A pool robot's roller axle is 458 mm long and 10 mm thick. It is held at both ends, and we want it carried in the middle as well, between its two half rollers.

Measure from the robot's centre: x along the axle, y toward it, z above the floor. The axle lies at y = 175, z = 51. The chassis offers a flat pad at y = 115.3, from x = -11 to 11 and z = 12 to 102. It has 4 mm holes at z = 44 and z = 94 for 3.5 x 13 tapping screws from inside; the wall there is 4 to 4.5 mm thick. From z = 104 up the wall flares outward over the bracket, in a straight slope to y = 149 at z = 131.

The rollers' bushes turn at x = ±6.5 within 10 mm of the axle's centre, and their end caps, 82 mm across, at x = ±7. When the full robot is set down on one axle, 110 N push up here. It works under water, in grit and chlorine. Yearly need: 8,000.

This is a bracket with 60 mm of reach in a 13 mm gap. PP-GF30 gives stiffness without corrosion, and the moulded shape puts material only at the edges.

The web is 3 mm thick with a rim 6.8 mm wide round it, which leaves 3.6 mm to each turning cap. At the axle a 17 mm hub widens to 12 mm, so each bush has 0.5 mm of side play and the hub also keeps the rollers apart. The bore is 10.2 mm in the middle and opens to both sides with its draft.

At the chassis the web ends in a foot 80 mm tall. The height matters: 110 N x 60 mm = 6,600 N mm tip the bracket about the foot's upper end, and the lower screw, 58 mm below, holds that with about 114 N. Both screws enter long ports in the web, with 11.5 mm pilots.

The mould parts in the middle plane, with one slide for foot and pilots.

The model, in CadQuery:

```python
"""Centre support. Holds the middle of a roller axle, between its two half rollers."""

import math
import cadquery as cq

DRAFT = 1
RIB_DRAFT = 0.6
COVER_SCREW = (3.5, 13, 2.7, 4, 7.5)
AXLE_Y, AXLE_Z = 175, 51
AXLE_D = 10
TUBE_X = 10
FLANGE_T = 3
BUSH_COLLAR = 2
CAP_RECESS = 1.5
FLARE_Z = 104
SUPPORT_Y = 115.3
SUPPORT_SCREWS = (44, 94)
BASE_Z = 22


def tan(degrees):
    return math.tan(math.radians(degrees))


def boss(d, height, centre, draft=RIB_DRAFT):
    """A drafted boss along +X."""
    return cq.Solid.makeCone(d / 2, d / 2 - height * tan(draft), height, cq.Vector(*centre), cq.Vector(1, 0, 0))


def rib(length, width, height, draft=RIB_DRAFT):
    """A drafted rib along +X, with its length towards -Y and its width up from the origin."""
    less = height * tan(draft)
    block = cq.Solid.makeWedge(length, height, width, less, less, length - less, width - less)
    return cq.Workplane(obj=block).rotate((0, 0, 0), (0, 0, 1), -90)


def tangent_to(centre, radius, point, side):
    """Where a line from the point touches the circle."""
    dy, dz = point[0] - centre[0], point[1] - centre[1]
    angle = math.atan2(dz, dy) - side * math.acos(radius / math.hypot(dy, dz))
    return centre[0] + radius * math.cos(angle), centre[1] + radius * math.sin(angle)


hub_r, half, brow = 27, TUBE_X - FLANGE_T - BUSH_COLLAR + CAP_RECESS - 0.5, (133, 117)
foot = [(SUPPORT_Y + 1, FLARE_Z - 1.5), (SUPPORT_Y + 1, BASE_Z)]


def outline(x):
    """The side profile of the support, drawn at the given x."""
    start = tangent_to((AXLE_Y, AXLE_Z), hub_r, brow, 1)
    end = tangent_to((AXLE_Y, AXLE_Z), hub_r, foot[1], -1)
    return (
        cq.Workplane("YZ", origin=(x, 0, 0))
        .moveTo(*start)
        .lineTo(*brow)
        .lineTo(*foot[0])
        .lineTo(*foot[1])
        .lineTo(*end)
        .threePointArc((AXLE_Y + hub_r, AXLE_Z), start)
        .close()
    )


support = outline(0).extrude(3.4, taper=DRAFT)
support = support.cut(outline(1.5).offset2D(-2.5).extrude(3))

axle = (0, AXLE_Y, AXLE_Z)
support = support.union(boss(17, half, axle)).cut(
    cq.Solid.makeCone(AXLE_D / 2 + 0.1, AXLE_D / 2 + 0.3, half, cq.Vector(*axle), cq.Vector(1, 0, 0))
)

# foot and screw ports
support = support.union(rib(3, FLARE_Z - 2 - BASE_Z, 9).translate((0, SUPPORT_Y + 3, BASE_Z)))
support = support.union(
    cq.Workplane("XY", origin=(0, SUPPORT_Y + 0.5, (BASE_Z + FLARE_Z) / 2 - 1)).box(17, 1, FLARE_Z - 3 - BASE_Z)
)
support = support.mirror("YZ", union=True)

screws = [(0, z) for z in SUPPORT_SCREWS]
ports = cq.Workplane("XZ", origin=(0, SUPPORT_Y, 0)).pushPoints(screws).circle(COVER_SCREW[4] / 2).extrude(-13)
bores = cq.Workplane("XZ", origin=(0, SUPPORT_Y, 0)).pushPoints(screws).circle(COVER_SCREW[2] / 2).extrude(-11.5)
support = support.union(ports).cut(bores)

result = support
```
